- Holds a laser cable's plug on axis; 0.013 mm of play at most. Datum: the face under the plug's collar.
- Plug: 20 h3 nose, 47.7 mm long; fibre end at 34.4 mm; contact rings at 39.2 and 45.2 mm. Light up to a numerical aperture of about 0.30 must pass.
- Six 4 mm balls at 8.5 mm lock the plug. At full pull each presses its hole toward the mouth with about 30 N, and the sleeve outward with about 54 N. They must not fall inward.
- A sleeve slides 5 mm over the outside: 26.06 mm land, 32 mm skirt. A 1.2 mm retaining ring stops it at 2.7 mm, this part at 35.5 mm. Its spring (27 mm inside) ends at 25.8 mm; a 2 mm catch pin stands at 27.8 mm.
- Two contact holders start 10.5 mm from the axis, with 4.8 mm barbs and 4.58 mm stems to press in. Their 5.6 mm heads start at 13.5 mm.
- A ring board, 28.4 mm inside, needs three M2 screws at radius 17.1: two at 22° either side of the contacts, one opposite them.
- Housing: 42.5 mm bore to 50 mm, 21 mm bore to 55.2 mm, then M20 x 1 to 60 mm. An O-ring, 18 x 1.5 mm, seals the tail in the 21 mm bore.
- Cable: 150 N pull, 50 N sideways. 500 a year.

Point loads from the balls and a very close plug fit call for a steel that hardens. I choose stainless 420, turned, milled and drilled, then hardened at nose and bore and ground.

The 20 mm bore is ground to H5. A 20.2 mm entry, 5 mm long, straightens the plug before it reaches that fit. Ball holes are drilled through at 3.7 mm and reamed to 4.05 mm, stopping at a lip that keeps the balls out of the bore.

A 31.94 mm guide carries the sleeve's skirt, takes the spring and holds the catch pin. The 42.48 mm collar stops the sleeve, carries the board and bears in the housing. A second pilot of 20.98 mm at the tail takes the side load with it. The groove behind that pilot, 18.7 mm across, holds the O-ring.

The bore widens to 23 mm around the contacts, which gives the holders' inner ends room. They stand on a milled floor 13.5 mm from the axis. The 16 mm tail lets the wide light cone out. Four notches in the collar take a pin socket for tightening.

The model, in build123d:

```python
"""Socket. z = 0 is the face that the plug's collar seats on. Names ending in _AT are measured from the housing's screw face, at z = 46."""

from math import cos, radians, sin
from build123d import *

EDGE = 0.3  # broken edges
GLAND_DEPTH, GLAND_W = 1.15, 2.1  # squeezes the cord by 23 %
PILOT_PLAY = 0.02  # of the collar and the tail's pilot, in housing bores of H6
NECK_BORE_D = 42.5
NECK_FLOOR_AT = 4
HUB_END_AT = 14
PILOT_D = 21
TAIL_THREAD_D = 20
SEAT_AT = -46
PLUG_BORE_D, MOUTH_LEAD = 20, 0.8  # hardened and ground to H5 for the fibre plug's 20 h3 nose: 0.013 of play at most
ENTRY_D, ENTRY_L, ENTRY_TAPER_L = 20.2, 5, 1  # rights a tilted plug before it meets the ground bore
SOCKET_D = 26
CLIP_Z = 1.5
CLIP_GROOVE_D = 24.9
CLIP_GROOVE_W = 1.3
BALLS = 6
BALL_Z = 8.5
BALL_DRILL, BALL_HOLE_D, BALL_LIP_R = 3.7, 4.05, 10.1  # drilled through, and reamed down to a lip that keeps the ball out of the bore
GUIDE_D, GUIDE_Z, GUIDE_L, SLIDE_PLAY = 32, 25.8, 5, 0.06
COLLAR_Z, COLLAR_T = 35.5, 3
NOTCHES, NOTCH_START, NOTCH_D, NOTCH_R = 4, 45, 8, 21.5  # for a pin socket
CASING_D, TAIL_BORE_D, PILOT_L = 28, 16, 3  # the tail lets light pass up to a numerical aperture of 0.30
CHAMBER_D, CHAMBER_Z, CHAMBER_RAMP, CHAMBER_END = 23, 35, 1.5, 48  # room for the plug's contact rings and the holders' barbs
CONTACT_Z, CONTACT_PITCH, CONTACT_FLAT_R, CONTACT_SLOT_W = 39.2, 6, 13.5, 6.6
COLLAR_D = NECK_BORE_D - PILOT_PLAY
SHOULDER_Z, SOCKET_L = NECK_FLOOR_AT - SEAT_AT, HUB_END_AT - SEAT_AT
CATCH_Z = 27.8
CATCH_PIN_D = 2
HOLDER_D = 4.5
BOARD_SCREW_R = 17.1
BOARD_SCREW_D = 2
BOARD_SCREW_ANGLES = (22, 180, -22)
UPWARD, DOWNWARD = (Align.CENTER, Align.CENTER, Align.MIN), (Align.CENTER, Align.CENTER, Align.MAX)


def step(d, z0, z1, mode=Mode.ADD):
    """A turned diameter between two planes."""
    with Locations((0, 0, min(z0, z1))):
        Cylinder(d / 2, abs(z1 - z0), align=UPWARD, mode=mode)


def bore(d, z0, z1):
    step(d, z0, z1, Mode.SUBTRACT)


def half_section(*points):
    """A closed outline of (radius, z) to revolve."""
    with BuildSketch(Plane.XZ) as section:
        with BuildLine():
            Polyline(*points, close=True)
        make_face()
    return section.sketch


def ring_groove(d, outer_d, z, width):
    """The section of a groove between two diameters."""
    return half_section((d / 2, z), (outer_d / 2, z), (outer_d / 2, z + width), (d / 2, z + width))


def rims(builder, *places):
    """The circular edges at (diameter, z)."""
    circles = builder.edges().filter_by(GeomType.CIRCLE)
    return [e for e in circles for d, z in places if abs(e.radius - d / 2) < 1e-4 and (e.arc_center - Vector(0, 0, z)).length < 1e-4]


def radial(r, z, angle=0):
    """A place on the side of a round piece: its z points outward and its x along the optical axis."""
    return Rot(0, 0, angle) * Plane((r, 0, z), x_dir=(0, 0, 1), z_dir=(1, 0, 0)).location


def polar(r, count, start=0):
    return [(r * cos(radians(start + 360 * k / count)), r * sin(radians(start + 360 * k / count))) for k in range(count)]


BOARD_SCREW_PLACES = [polar(BOARD_SCREW_R, 1, a)[0] for a in BOARD_SCREW_ANGLES]
NOTCH_PLACES = polar(NOTCH_R, NOTCHES, NOTCH_START)
BALL_ANGLES = [360 * k / BALLS for k in range(BALLS)]
CONTACT_STATIONS = [CONTACT_Z, CONTACT_Z + CONTACT_PITCH]

guide_d, pilot_d, seal_z, collar_end = GUIDE_D - SLIDE_PLAY, PILOT_D - PILOT_PLAY, SHOULDER_Z + PILOT_L, COLLAR_Z + COLLAR_T
with BuildPart() as socket:
    step(SOCKET_D, 0, COLLAR_Z)
    step(guide_d, GUIDE_Z, GUIDE_Z + GUIDE_L)
    step(COLLAR_D, COLLAR_Z, collar_end)
    step(CASING_D, collar_end, SHOULDER_Z)
    step(pilot_d, SHOULDER_Z, seal_z)
    step(PILOT_D - 2 * GLAND_DEPTH, seal_z, seal_z + GLAND_W)
    step(TAIL_THREAD_D, seal_z + GLAND_W, SOCKET_L)
    bore(TAIL_BORE_D, 0, SOCKET_L)
    bore(PLUG_BORE_D, 0, CHAMBER_END)
    revolve(half_section((0, 0), (ENTRY_D / 2, 0), (ENTRY_D / 2, ENTRY_L), (PLUG_BORE_D / 2, ENTRY_L + ENTRY_TAPER_L), (0, ENTRY_L + ENTRY_TAPER_L)), Axis.Z, mode=Mode.SUBTRACT)
    revolve(half_section((0, CHAMBER_Z), (PLUG_BORE_D / 2, CHAMBER_Z), (CHAMBER_D / 2, CHAMBER_Z + CHAMBER_RAMP), (CHAMBER_D / 2, CHAMBER_END), (0, CHAMBER_END)), Axis.Z, mode=Mode.SUBTRACT)
    revolve(ring_groove(CLIP_GROOVE_D, SOCKET_D, CLIP_Z, CLIP_GROOVE_W), Axis.Z, mode=Mode.SUBTRACT)
    chamfer(rims(socket, (ENTRY_D, 0), (TAIL_THREAD_D, SOCKET_L)), MOUTH_LEAD)
    chamfer(rims(socket, (SOCKET_D, 0), (guide_d, GUIDE_Z), (COLLAR_D, COLLAR_Z), (COLLAR_D, collar_end), (CASING_D, SHOULDER_Z), (TAIL_BORE_D, SOCKET_L)), EDGE)
    with Locations(*[radial(SOCKET_D / 2, BALL_Z, a) for a in BALL_ANGLES]):
        Hole(BALL_DRILL / 2, SOCKET_D / 2)
        Cylinder(BALL_HOLE_D / 2, SOCKET_D / 2 - BALL_LIP_R, align=DOWNWARD, mode=Mode.SUBTRACT)
    with Locations(radial(GUIDE_D / 2, CATCH_Z)):
        Hole(CATCH_PIN_D / 2, GUIDE_D / 2)
    # the pin holders stand on the floor of a slot that runs through the collar
    with BuildSketch(Plane(radial(CONTACT_FLAT_R, 0))):
        SlotCenterPoint(((COLLAR_Z + CONTACT_STATIONS[1]) / 2, 0), (COLLAR_Z, 0), CONTACT_SLOT_W)
    extrude(amount=COLLAR_D / 2, mode=Mode.SUBTRACT)
    with Locations(*[radial(CONTACT_FLAT_R, z) for z in CONTACT_STATIONS]):
        Hole(HOLDER_D / 2, CONTACT_FLAT_R)
        Cone(HOLDER_D / 2, HOLDER_D / 2 + EDGE, EDGE, align=DOWNWARD, mode=Mode.SUBTRACT)
    with Locations(*[(x, y, COLLAR_Z) for x, y in NOTCH_PLACES]):
        Cylinder(NOTCH_D / 2, COLLAR_T, align=UPWARD, mode=Mode.SUBTRACT)
    with Locations(*[(x, y, COLLAR_Z) for x, y in BOARD_SCREW_PLACES]):
        Cylinder(BOARD_SCREW_D / 2, COLLAR_T, align=UPWARD, mode=Mode.SUBTRACT)

result = socket.part
```
